- Job: carry the two bearings of a driven wheel on a small indoor robot. Datum: the gearbox face, z outward along the axle.
- Motor block: outer face at z = 20, bore 46 mm, four M4 threads on a 56 mm circle at 45°.
- Bearings: sealed 608 (8 × 22 × 7 mm) at z = 25 to 32 and 36 to 43.
- The wheel's shaft enters from the motor side. Its 18 mm head reaches z = 22, and two 12 mm rings turn with it: one between the bearings' inner rings, from z = 32 to 36, and one from z = 43 to 47.
- This shaft is joined rigidly to the motor's, whose axis may lie 0.1 mm off the block's bore.
- Wheel: a dish of 70 mm inside diameter from z = 29, closed by a web at z = 47.
- Load: 125 N across the axle at z = 40.
- 20 a year.

The rigid joint decides this part. If the block's bore located the housing, a 0.1 mm error would bend the shaft at every turn. So the spigot is 45.6 mm in a 46 mm bore, and the M4 holes are 4.5 mm. The housing floats 0.2 mm each way, finds its centre on the shaft, and is then tightened.

It is turned from 6061-T6, with spigot, flange face and bearing seat in one chucking, so that they run true to each other. The 21.99 mm seat holds both outer rings lightly pressed. A 2 mm lip with a 19 mm bore stops the outer bearing outward, and through the ring between them the inner one too; it clears the 12 mm ring at z = 43. On the motor side a 23 × 1.1 mm groove takes a standard circlip.

The wheel's load falls 0.5 mm outside the outer bearing's middle, so that bearing carries about 131 N and the inner one 6 N. The 32 mm barrel ends at z = 45, 2 mm short of the web. The 66 mm flange is 5 mm thick and stays behind the dish.

The model, in CadQuery:

```python
"""Bearing housing."""

import math
import cadquery as cq

BLOCK_T = 20
BLOCK_BORE = 46
FLANGE_D, FLANGE_T, FLANGE_PCD, SPIGOT_L, HOUSING_D, LIP_D, LIP_L = 66, 5, 56, 3, 32, 19, 2
FLANGE_HOLES = [(FLANGE_PCD / 2 * math.cos(math.radians(a)), FLANGE_PCD / 2 * math.sin(math.radians(a))) for a in (45, 135, 225, 315)]
BEARING_W = 7
BEARING_SEAT = 21.99
CIRCLIP_GROOVE, CIRCLIP_SLOT = 23, 1.1  # DIN 472 22 x 1
SPACER_L = 4
BEARING_Z = (BLOCK_T + FLANGE_T, BLOCK_T + FLANGE_T + BEARING_W + SPACER_L)
HOUSING_END = BEARING_Z[1] + BEARING_W + LIP_L
CLEAR = {2.5: 2.9, 3: 3.4, 4: 4.5, 5: 5.5}  # ISO 273 medium

LEAD_IN = 0.5
SPIGOT_D = BLOCK_BORE - 0.4  # the motor's shaft centres the spindle: the housing floats, and is tightened while the motor turns slowly
ROOT_R = 1

start, back, seat = BLOCK_T - SPIGOT_L, BLOCK_T + FLANGE_T, BEARING_SEAT / 2

# The half section (radius, z)
housing = (
    cq.Workplane("XZ")
    .moveTo(seat + LEAD_IN, start)
    .lineTo(SPIGOT_D / 2 - LEAD_IN, start)
    .lineTo(SPIGOT_D / 2, start + LEAD_IN)
    .lineTo(SPIGOT_D / 2, BLOCK_T)
    .lineTo(FLANGE_D / 2, BLOCK_T)
    .lineTo(FLANGE_D / 2, back)
    .lineTo(HOUSING_D / 2 + ROOT_R, back)
    .tangentArcPoint((-ROOT_R, ROOT_R))
    .lineTo(HOUSING_D / 2, HOUSING_END - LEAD_IN)
    .lineTo(HOUSING_D / 2 - LEAD_IN, HOUSING_END)
    .lineTo(LIP_D / 2, HOUSING_END)
    .lineTo(LIP_D / 2, HOUSING_END - LIP_L)
    .lineTo(seat, HOUSING_END - LIP_L)
    .lineTo(seat, start + LEAD_IN)
    .close()
    .revolve(360, (0, 0, 0), (0, 1, 0))
)

circlip_groove = (
    cq.Workplane("XY", origin=(0, 0, BEARING_Z[0] - CIRCLIP_SLOT))
    .circle(CIRCLIP_GROOVE / 2)
    .extrude(CIRCLIP_SLOT)
)
flange_holes = (
    cq.Workplane("XY", origin=(0, 0, BLOCK_T))
    .pushPoints(FLANGE_HOLES)
    .circle(CLEAR[4] / 2)
    .extrude(FLANGE_T)
)

result = housing.cut(circlip_groove).cut(flange_holes)
```
